This is the removable lid over the electrics in the nose of a low driverless vehicle. It also holds a sounder and a radio.

Datum: the middle of the nose's front face, y pointing back; the seat is level.

- The brow below overhangs the nose. Its outer face runs through x = ±70, y = -45; x = ±185, y = -25; and x = ±185, y = 0.
- From there the nose's corners run back at 45° to x = ±205, y = 20.
- M3 countersunk screws enter the side walls at x = ±188, y = 45 and 135.
- The next cover starts at y = 161.5.
- Two devices for 22 mm panel holes sit at x = ±122, y = 38.
- A lamp's lens, 72 mm wide, wraps over the front edge and back to y = -13.
- Carts pass 17 mm above the seat.
- 240 a year.

A flat sheet can do all of this, so I cut the lid by laser from 2 mm steel DC01 and powder coat it. The M3 countersinks are 1.7 mm deep and just fit that thickness.

The outline follows the brow's outer face and the 45° corners, so no ledge is left. It then widens to 402 mm to reach the screws, and ends 1 mm short of the next cover. The brow's corners are rounded to 4 mm.

The devices get 22.3 mm holes. The lens gets an open notch in the front edge, 72.6 mm wide and back to y = -12.7, which leaves 0.3 mm round it. Because the notch is open, the lid lifts off while the lamp stays in the brow.

The part in FreeCAD (millimetres):

```python
"""Front hood top."""

import math
import FreeCAD as App
import Part
from FreeCAD import Vector

SKIN = 2
PLATE = 8
CLEAR = {3: 3.4, 4: 4.5, 5: 5.5, 6: 6.6, 8: 9, 10: 11}  # ISO 273 clearance holes
SINK = 2.24  # ISO 10642 head, in thread diameters
ARCH_FOOT = 150
ARCH_SLOPE = 53
TUB_END = ARCH_FOOT + ARCH_SLOPE
BULKHEAD_Y = 760
BRIDGE_END = 372
COVER_HALF = 201
COVER_GAP = 1
COVER_SCREW_X = 188
SEAMS = (TUB_END + PLATE / 2, BRIDGE_END - 4, BULKHEAD_Y + PLATE / 2)  # between the covers
NOSE_Y, NOSE_HALF = 925, 185
BROW_Y = 970
BROW_CORNER = 950
BROW_FLAT = 70
LENS_W = 72
LENS_BACK = 32
PANEL_HOLE = 22.3
PUCK_X, PUCK_Y = 122, 887
LID_SCREW_Y = (790, 880)
UP = Vector(0, 0, 1)
DOWN = Vector(0, 0, -1)
BOTH = (1, -1)


def outline(corners):
    """A flat face through corners (u, v) or (u, v, radius)."""
    spots, runs = [Vector(c[0], c[1], 0) for c in corners], []
    for k, corner in enumerate(corners):
        here = spots[k]
        if len(corner) < 3 or not corner[2]:
            runs.append([here])
            continue
        back, on = (spots[k - 1] - here).normalize(), (spots[(k + 1) % len(spots)] - here).normalize()
        half = back.getAngle(on) / 2
        tangent, crown = corner[2] / math.tan(half), corner[2] / math.sin(half) - corner[2]
        runs.append([here + back * tangent, here + (back + on).normalize() * crown, here + on * tangent])
    edges = []
    for run, following in zip(runs, runs[1:] + runs[:1]):
        if len(run) == 3:
            edges.append(Part.Arc(*run).toShape())
        if (following[0] - run[-1]).Length > 1e-6:
            edges.append(Part.LineSegment(run[-1], following[0]).toShape())
    return Part.Face(Part.Wire(edges))


def mirrored(half):
    """The corners of a whole outline from those of its right half."""
    return half + [(-c[0], *c[1:]) for c in reversed(half) if c[0]]


def oblong(u0, u1, v0, v1, r=0):
    return [(u0, v0, r), (u1, v0, r), (u1, v1, r), (u0, v1, r)]


def prism(corners, low, high):
    """Extrudes an outline from low to high along Z."""
    return outline(corners).translated(Vector(0, 0, low)).extrude(Vector(0, 0, high - low))


def holes(shape, d, spots, way, depth, sink=0):
    """Holes that enter at the spots, with a 90 degree countersink if it is given."""
    for spot in spots:
        shape = shape.cut(Part.makeCylinder(d / 2, depth, spot, way))
        if sink:
            shape = shape.cut(Part.makeCone(sink / 2, d / 2, (sink - d) / 2, spot, way))
    return shape


def sunk(shape, m, spots, way, depth):
    return holes(shape, CLEAR[m], spots, way, depth, SINK * m)


BROW_PLAN = [(BROW_FLAT, NOSE_Y - BROW_Y), (NOSE_HALF, NOSE_Y - BROW_CORNER), (NOSE_HALF, 0)]
LENS_NOTCH = oblong(-LENS_W / 2 - 0.3, LENS_W / 2 + 0.3, -BROW_Y, NOSE_Y - BROW_Y + LENS_BACK + 0.3, 5)

top = prism(mirrored([*[(x, y, 2 * SKIN) for x, y in BROW_PLAN], (COVER_HALF, COVER_HALF - NOSE_HALF, 4), (COVER_HALF, NOSE_Y - SEAMS[2] - COVER_GAP / 2, 2)]), 0, SKIN)
top = holes(top, PANEL_HOLE, [Vector(s * PUCK_X, NOSE_Y - PUCK_Y, 0) for s in BOTH], UP, SKIN)
top = sunk(top, 3, [Vector(s * COVER_SCREW_X, NOSE_Y - y, SKIN) for s in BOTH for y in LID_SCREW_Y], DOWN, SKIN)
top = top.cut(prism(LENS_NOTCH, 0, SKIN))

result = top.removeSplitter()
Part.show(result)
```
